A motor turns a water cannon from side to side through a worm. This part is driven by the worm and turns the shaft of the next gear stage.

- Ratio 28:1.
- Worm: hardened steel, one start, right hand, module 1.5, 18 mm pitch diameter. Its axis lies 30 mm from the shaft's.
- Shaft: 14 mm, with a 5 × 5 × 20 key that stands 2 mm out of it.
- Along the shaft: 24 mm between a shoulder and a bush's flange, with the worm's axis 12 above the shoulder.
- Chamber: 47 mm bore, greased and sealed.
- Torque 21 N m rated and 23 at peak, usually under a third of that; 5 rpm.
- The hobbing machine feeds only straight across.

50 a year.

Against a hardened worm the wheel should be the softer partner, so it is phosphor bronze, turned from bar, hobbed, and broached for the key.

Ratio and module fix the pitch diameter: 28 × 1.5 = 42 mm, and (42 + 18) / 2 gives the 30 mm between axes. The tips are at 45 mm, 1 mm clear of the chamber. The teeth are 14 wide and slant by the worm's lead angle, 4.8 degrees.

A hob fed straight across leaves no hollow throat, and such teeth touch the worm only at a point. A shallow throat is therefore lapped in afterwards. At 21 N m the teeth still carry 21 / 0.021 = 1.0 kN, more than this bronze stands for good; usual aiming asks for less than a third.

Bosses of 26 mm bring the length to 23.9, so shoulder and bush locate the wheel with 0.1 of play and no other fastener.

CAD program (CadQuery, mm):

```python
"""Pan wheel. z runs along the shaft from the height of the worm's axis; the shoulder is at z = -12."""

from math import acos, atan2, cos, degrees, pi, radians, sin, tan
import cadquery as cq

B6901 = (12, 24, 6)
B6903 = (17, 30, 7)
PAN_WORM = (1.5, 18, 28, 16, B6901, -30, B6903, 81)


def teeth(module, count, low, high, helix=0, phase=0):
    """A wheel with involute teeth (20 degrees, backlash a tenth of the module); a gap lies at phase, half way up."""
    pitch_r = module * count / 2
    base_r, root_r, tip_r = pitch_r * cos(radians(20)), pitch_r - 1.25 * module, pitch_r + module

    def polar(r, angle):
        return (r * cos(radians(angle)), r * sin(radians(angle)))

    def flank(r, middle, side):
        pressure = acos(min(base_r / r, 1))
        half = (pi / 2 - 0.1) / count + tan(radians(20)) - radians(20) - tan(pressure) + pressure
        return polar(r, middle + side * degrees(half))

    twist = degrees((high - low) * tan(radians(helix)) / pitch_r)
    foot_r = max(base_r, root_r)
    radii = [foot_r + (tip_r - foot_r) * k / 4 for k in range(5)]
    section = cq.Workplane("XY", origin=(0, 0, low))
    for k in range(count):
        middle = phase - twist / 2 + (k + 0.5) * 360 / count
        start = flank(root_r, middle, -1)
        section = section.lineTo(*start) if k else section.moveTo(*start)
        if foot_r > root_r:
            section = section.lineTo(*flank(foot_r, middle, -1))
        section = (
            section.spline([flank(r, middle, -1) for r in radii[1:]], includeCurrent=True)
            .threePointArc(polar(tip_r, middle), flank(tip_r, middle, 1))
            .spline([flank(r, middle, 1) for r in radii[-2::-1]], includeCurrent=True)
        )
        if foot_r > root_r:
            section = section.lineTo(*flank(root_r, middle, 1))
    section = section.close()
    return section.twistExtrude(high - low, twist) if helix else section.extrude(high - low)


def lead_angle(worm):
    return degrees(atan2(worm[0], worm[1]))


PINION_KEY = (5, 5, 20)
WHEEL_BORE = 14
PAN_WHEEL_W = 14
PINION_KEY_TOP = WHEEL_BORE / 2 + 2.3

hub = cq.Workplane("XY", origin=(0, 0, -12)).circle(26 / 2).extrude(11.9 + 12)
keyway = cq.Workplane("XY").box(PINION_KEY_TOP, PINION_KEY[0], 24, centered=(False, True, True))

wheel = (
    teeth(PAN_WORM[0], PAN_WORM[2], -PAN_WHEEL_W / 2, PAN_WHEEL_W / 2, lead_angle(PAN_WORM))
    .union(hub)
    .faces(">Z")
    .workplane(origin=(0, 0, 0))
    .hole(WHEEL_BORE)
    .faces("<Z or >Z")
    .edges()
    .chamfer(0.3)
    .cut(keyway)
)

result = wheel
```
